The opening latch of a circuit breaker has a pawl that holds a hook until the breaker trips. We need the fixed shaft on which this pawl swings, through about 14°.

The shaft spans two steel side plates. Measured from the middle between them, their inner faces are at ±31 mm; they are 4 mm thick and have 6.1 mm holes. The pawl is 6 mm thick with a 10.1 mm eye. It must stay in the middle, in line with the hook, which is also 6 mm thick, and with a latch cut that leaves it 1.7 mm a side.

The hook turns with an estimated 35 N m and meets the pawl on an arm of 35 mm, so allow 1 kN at the middle of the shaft. The mechanism works indoors, greased; its parts are laid into one plate, and the other closes it. 3,000 a year.

Two plates and a pawl in the middle make this a beam with 66 mm between its supports. It is 10 mm in diameter, to suit the pawl's eye, with 6 mm ends that stand in the plates' holes. The thick part is 61.8 mm long, so the closed plates trap it with 0.2 mm of play and no nut is needed.

Two grooves take retaining clips beside the pawl. They are 6.2 mm apart, which keeps the 6 mm pawl central within 0.2 mm or so. Each is 1.15 mm wide and 9 mm in diameter at the bottom.

The grooves are the weakest place. Half the load, 500 N, acts there on a 30 mm arm: 15 N m on 72 mm³ gives about 210 MPa, and the sharp groove adds to that. So the shaft is 42CrMo4 and not plain steel.

The shaft is turned from 10 mm bar, from both ends, and blackened.

The part in FreeCAD (millimetres):

```python
"""Pawl shaft."""

import FreeCAD as App
import Part
from FreeCAD import Vector

PLAY = 0.2
WIDE_GROOVE = 1.15
PLATE_X = 31
PLATE_T = 4
PLATE_OUT = PLATE_X + PLATE_T
HOOK_T = 6


def round_piece(start, *steps, edge=0.3):
    """Revolves steps (diameter, length) about z, from z = start, and breaks the two end edges."""
    points, z = [], start
    for d, length in steps:
        points += [(d / 2, z), (d / 2, z + length)]
        z += length
    first, last = points[0][0], points[-1][0]
    points = [(first - edge, start), (first, start + edge), *points[1:-1], (last, z - edge), (last - edge, z)]
    corners = [(0, start), *points, (0, z), (0, start)]
    profile = Part.Face(Part.makePolygon([Vector(x, 0, h) for x, h in corners]))
    return profile.revolve(Vector(0, 0, 0), Vector(0, 0, 1), 360)


end = [(9, WIDE_GROOVE), (10, PLATE_X - HOOK_T / 2 - PLAY - WIDE_GROOVE), (6, PLATE_T + 0.1)]

result = round_piece(-PLATE_OUT, *reversed(end), (10, HOOK_T + PLAY), *end)
Part.show(result)
```
